The crank of a motion drive has two plates on one hub. This one takes half the ball nut's force and drives the push rod. Datum is the crank axis, at mid-travel, with the rod side to the left.

- Hub: an 18 mm spigot.
- Nut bearing: 28 mm outside and 8 mm wide, including a 2 mm flange of 30.5 mm; centre 50 mm above the axis.
- Rod plate: M8 bolts 72 and 108 mm to the left, level with the axis.
- Stop: a 22 mm round buffer, centred 34.6 mm right and 3.0 mm up. The plate must touch it after 36.5° of swing either way.
- Rib: behind the arm, from hub to 60 mm, against sideways bending.
- A floor lies 40 mm below the axis. It ends 14 mm to the left of the axis; beyond that the rod arm has room to swing down.

Peaks: 1,075 N at the bearing, 104 N m to the rod, 29 mm to one side. 1,800 a year, indoors.

One flat plate can do all four jobs. It is laser cut from 6 mm S355, which equals the bearing's width without its flange, so the flange seats on the plate's face.

The rod arm is 24 mm wide. The full 104 N m over 6 × 24² / 6 = 576 mm³ gives 181 MPa, about half of yield, leaving room for the twist. It has 8.5 mm holes at 72, 90 and 108 mm. The nut arm is 30 mm wide and ends in a 36 mm eye, which leaves 4 mm of wall round the bearing.

The nut arm's flank meets the buffer when the rod arm rises. For the other direction I add a tail, 18 mm wide and pointing 67° below horizontal on the right. Reaching 39 mm, it clears the floor by 1 mm.

The bearing seat is bored after welding, in line with the other plate's, and has 0.5 mm chamfers. The hub hole has 0.2 mm of play.

CAD program (FreeCAD, mm):

```python
"""Crank lever."""

import math
import FreeCAD as App
import Part
from FreeCAD import Vector


def sin(angle):
    return math.sin(math.radians(angle))


def cos(angle):
    return math.cos(math.radians(angle))


THICK = 6
HOLE_M8 = 8.5
WELD_PLAY = 0.2  # of a round piece in the hole that it is welded into
SHORT_ARM, SHORT_ARM_W, NUT_EYE_D = 50, 30, 36
ARM_HOLES, LONG_ARM_W = (72, 90, 108), 24
BUFFER_TOUCH = 36.5
STOP_ANGLE = 5
BUFFER_D = 22
STOP_R = (SHORT_ARM_W + BUFFER_D) / 2 / cos(BUFFER_TOUCH + STOP_ANGLE)
TAIL_L, TAIL_W = 30, 18
TAIL_ANGLE = STOP_ANGLE - BUFFER_TOUCH - math.degrees(math.asin((TAIL_W + BUFFER_D) / 2 / STOP_R))
HUB_SPIGOT = 18
NUT_BEARING = (12, 28, 8)
NUT_BEARING_SEAT, SEAT_LEAD_IN = NUT_BEARING[1] - 0.01, 0.5  # 28 M7, with retaining compound
long_arm = True


def polar(x, z, radius, angle):
    return Vector(x + radius * cos(angle), -THICK / 2, z + radius * sin(angle))


def hole(x, z, diameter):
    return Part.makeCylinder(diameter / 2, THICK + 2, Vector(x, -THICK / 2 - 1, z), Vector(0, 1, 0))


# The outline's arcs in order, joined by straight lines: x, z, radius, start angle, end angle
hub_r = SHORT_ARM_W / 2
eye_angle = math.degrees(math.acos(SHORT_ARM_W / NUT_EYE_D))
tail_half = math.degrees(math.asin(TAIL_W / SHORT_ARM_W))
hub_start = -180
arcs = [(0, SHORT_ARM, NUT_EYE_D / 2, -eye_angle, 180 + eye_angle)]
if long_arm:
    corner_r = 8
    arcs.append((-hub_r - corner_r, LONG_ARM_W / 2 + corner_r, corner_r, 0, -90))
    arcs.append((-ARM_HOLES[-1], 0, LONG_ARM_W / 2, 90, 270))
    hub_start += math.degrees(math.asin(LONG_ARM_W / SHORT_ARM_W))
arcs += [
    (0, 0, hub_r, hub_start, TAIL_ANGLE - tail_half),
    (TAIL_L * cos(TAIL_ANGLE), TAIL_L * sin(TAIL_ANGLE), TAIL_W / 2, TAIL_ANGLE - 90, TAIL_ANGLE + 90),
    (0, 0, hub_r, TAIL_ANGLE + tail_half, 0),
]

points = [
    [polar(x, z, r, angle) for angle in (start, (start + end) / 2, end)]
    for x, z, r, start, end in arcs
]
edges = []
for i, (start, middle, end) in enumerate(points):
    edges.append(Part.Arc(start, middle, end).toShape())
    edges.append(Part.LineSegment(end, points[(i + 1) % len(points)][0]).toShape())
part = Part.Face(Part.Wire(edges)).extrude(Vector(0, THICK, 0))

part = part.cut(hole(0, SHORT_ARM, NUT_BEARING_SEAT))
if long_arm:
    for r in ARM_HOLES:
        part = part.cut(hole(-r, 0, HOLE_M8))
part = part.cut(hole(0, 0, HUB_SPIGOT + WELD_PLAY))

seat_edges = [
    e for e in part.Edges
    if isinstance(e.Curve, Part.Circle) and abs(e.Curve.Radius - NUT_BEARING_SEAT / 2) < 0.001
]
result = part.makeChamfer(SEAT_LEAD_IN, seat_edges)
Part.show(result)
```
